- Middle step of a greased spur gearbox that drives a robot vacuum's wheel.
- Turns on a fixed 2 mm steel pin between two walls 11.0 apart. Datum: the inner wall, z = 0.
- Driven by a 12-tooth pinion, module 0.7, shift +0.3, at 20.3 centres, teeth from z 4.65 to 10.85.
- Drives a 46-tooth gear, module 0.8, shift −0.3, at 23.2 centres, teeth from z 0.65 to 5.85.
- Pressure angle 20°.
- Peak torque at the driven 46-tooth gear 0.6 N m; that gear turns at 82 rpm.
- Room: radius 17.5 round the pin. A boss of radius 6 stands round the driven gear's axis from z 7.5 upward.
- The inner wall has a groove 0.5 deep round the pin, from radius 1.7 to 3.4.
- 120,000 a year.

The centres fix the teeth: 20.3 at module 0.7 leaves 46 for the large gear, and 23.2 at module 0.8 leaves 12 for the small one. Both are moulded as one piece in acetal, which runs on steel with grease and needs no bush.

Torque here is 0.6 / 3.83 = 0.157 N m, or 33 N at the small teeth. Over 5.2 mm of contact, with a form factor of about 0.3, that is 33 / (5.2 × 0.8 × 0.3) = 26 MPa, under half of acetal's strength.

The small gear is 6.2 wide and covers its partner with some to spare. The large one is 4 wide and dished to a 2 mm web, so that it cools evenly. With a 0.5 thrust boss the length is 10.7, which leaves 0.15 of play at each end.

The bore is 2.15 and bears over 7.5; the rest is relieved. The gate sits on the small gear's end, where the wall's groove clears its mark.

The model, in CadQuery:

```python
"""Second wheel gear. It is drawn the other way up from the brief: z = 0 is the end of the thrust boss, next to the outer wall,
and z runs toward the inner wall, so that a height z here lies at 10.85 - z from the brief's datum."""

import math
import cadquery as cq


def polar(length, angle):
    return length * math.cos(math.radians(angle)), length * math.sin(math.radians(angle))


WALL = 2
DRAFT = 0.6
RUN = 0.2
PIN_D = 2
GEAR_SHIFT, BACKLASH = 0.3, 0.2  # in modules
WHEEL_MESHES = [(0.8, 12, 46), (0.7, 12, 46), (0.5, 12, 48)]  # module and teeth, from the axle to the motor
GEAR_BOSS, GEAR_PLAY, GEAR_BORE_L = 0.5, 0.15, 7.5  # thrust boss, play and running length of the compound gears
WHEEL_GEAR_W = 4
WHEEL_PINION_W = 6.2


def teeth(module, count, shift, z):
    """Involute teeth of 20 degrees, outlined at height z; one points along +x."""
    pressure = math.radians(20)
    pitch_r = module * count / 2
    base, tip, root = pitch_r * math.cos(pressure), pitch_r + module * (1 + shift), pitch_r - module * (1.25 - shift)

    def involute(r):
        a = math.acos(min(base / r, 1))
        return math.tan(a) - a

    def half(r):
        return math.degrees((math.pi / 2 + 2 * shift * math.tan(pressure) - BACKLASH / 2) / count + involute(pitch_r) - involute(r))

    foot = base if base > root + module / 5 else root
    flank = [foot, (foot + tip) / 2, tip]
    outline = cq.Workplane("XY", origin=(0, 0, z)).moveTo(*polar(foot, -half(foot)))
    for middle in (360 * k / count for k in range(count)):
        rise = [polar(r, middle - half(r)) for r in flank]
        fall = [polar(r, middle + half(r)) for r in flank[::-1]]
        next_foot = polar(foot, middle + 360 / count - half(foot))
        outline = outline.threePointArc(rise[1], rise[2]).lineTo(*fall[0]).threePointArc(fall[1], fall[2])
        if foot > root:
            outline = outline.threePointArc(polar(root, middle + 180 / count), next_foot)
        else:
            outline = outline.lineTo(*next_foot)
    return outline.close()


def pinion_teeth(mesh, z):
    return teeth(mesh[0], mesh[1], GEAR_SHIFT, z)


def wheel_teeth(mesh, z):
    return teeth(mesh[0], mesh[2], -GEAR_SHIFT, z)


mesh = WHEEL_MESHES[1]
width = WHEEL_GEAR_W
small_width = WHEEL_PINION_W
pin = PIN_D

top = GEAR_BOSS + width
end = top + small_width

wheel = wheel_teeth(mesh, GEAR_BOSS).extrude(width)
recess = (
    cq.Workplane("XY", origin=(0, 0, GEAR_BOSS))
    .circle(mesh[0] * (mesh[2] / 2 - 4.5))
    .circle(pin / 2 + 2)
    .extrude(top - WALL - GEAR_BOSS)
)
boss = cq.Workplane("XY").circle((pin + 2.4) / 2).extrude(GEAR_BOSS)
small = pinion_teeth(WHEEL_MESHES[0], top).extrude(small_width)
bore = cq.Workplane("XY").circle((pin + GEAR_PLAY) / 2).extrude(end)
relief = (
    cq.Workplane("XY", origin=(0, 0, end))
    .workplane(invert=True)
    .circle((pin + RUN + 0.06) / 2)
    .extrude(end - GEAR_BORE_L, taper=DRAFT)
)

result = wheel.cut(recess).union(boss).union(small).cut(bore).cut(relief)
```
